A drone's arm folds by hand on an upright hinge. This part holds the arm down and is its upper bearing.

Datum: hinge axis at the level of the mounting bosses; z up.

- Bosses: one for a 1.7 screw at x 3.1, y 8.5, and one for a 1.4 screw at x 5.8, y -8.6.
- A wall 1.1 thick faces the hinge at x 6.1. It is notched from y -10.15 to -0.55, down to z 0.
- The arm's ABS eye, 11.6 in diameter, ends at z -0.05. From it a hollow trunnion of 5.0 rises to z 1.8, and wires leave through its top.
- The housing's rib, fitted later, ends at z 1.85. It is 1.3 wide and 5 long, centred on x -3.9, y 0.
- The arm turns by up to 111°, unlubricated.
- Thrust on the arm lifts the eye's outer edge with 4.4 N.

Two go into each aircraft: 200,000 a year.

A dry bearing against ABS, held by two screws on one side of the hinge, calls for a slippery and springy plastic. I choose acetal, moulded as a flat plate.

It is 1.8 mm thick, which just fills the height under the housing's rib. The rib then stops the free edge after 0.05 mm of lift. The worst section runs through the bore, where 9.6 mm of width is left: 4.4 × 5.4 / (9.6 × 1.8² / 6) = 4.6 MPa, far below what acetal bears.

The bore is 5.2 mm, so the trunnion turns with 0.1 mm a side and its wires stay free above.

The screw holes are only 0.16 mm larger than the screws, so they place the bearing. A tab reaches 1 mm into the wall's notch. It keeps the plate from turning, and rests on the notch's floor when the outer edge is pushed up.

The part in FreeCAD (millimetres):

```python
"""Retainer B."""

import FreeCAD as App
import Part
from FreeCAD import Vector

BODY_SCREW = dict(d=1.7, head=3.2, high=1.4, pilot=1.35, clear=2.0, boss=3.6, sink=4.1)
SMALL_SCREW = dict(d=1.4, head=2.7, high=1.15, pilot=1.1, clear=1.7, boss=3.0, sink=3.3)
TRUNNION_D = 5
RETAINER_T = 1.8
RETAINER_R = 5.4
RETAINER_SCREW = (-3.1, 8.5)
TAB_SCREW = (-5.8, -8.6)
RETAINER_EDGE = -5.9
TAB_EDGE = -7.15
TAB_ENDS = (-10.1, -0.6)
RETAINER_END = 10.4


def make_retainer_a():
    """The mirror image of retainer B, for the aircraft's other two hinges."""
    points = [(RETAINER_EDGE, RETAINER_END), (RETAINER_EDGE, TAB_ENDS[1]), (TAB_EDGE, TAB_ENDS[1]), (TAB_EDGE, TAB_ENDS[0]), (TAB_SCREW[0] + 1.5, TAB_ENDS[0]),
              (3.2, -4.2), (4, 3.4), (RETAINER_SCREW[0] + 1.2, RETAINER_END)]
    outline = Part.makePolygon([Vector(x, y, 0) for x, y in points + points[:1]])
    plate = Part.Face(outline).extrude(Vector(0, 0, RETAINER_T))
    plate = plate.fuse(Part.makeCylinder(RETAINER_R, RETAINER_T)).removeSplitter()
    for at, screw in ((RETAINER_SCREW, BODY_SCREW), (TAB_SCREW, SMALL_SCREW)):
        plate = plate.cut(Part.makeCylinder(screw["d"] / 2 + 0.08, RETAINER_T + 2, Vector(at[0], at[1], -1)))
    plate = plate.cut(Part.makeCylinder(TRUNNION_D / 2 + 0.1, RETAINER_T + 2, Vector(0, 0, -1)))
    return plate.removeSplitter()


def make_retainer_b():
    return make_retainer_a().mirror(Vector(0, 0, 0), Vector(1, 0, 0))


result = make_retainer_b()
Part.show(result)
```
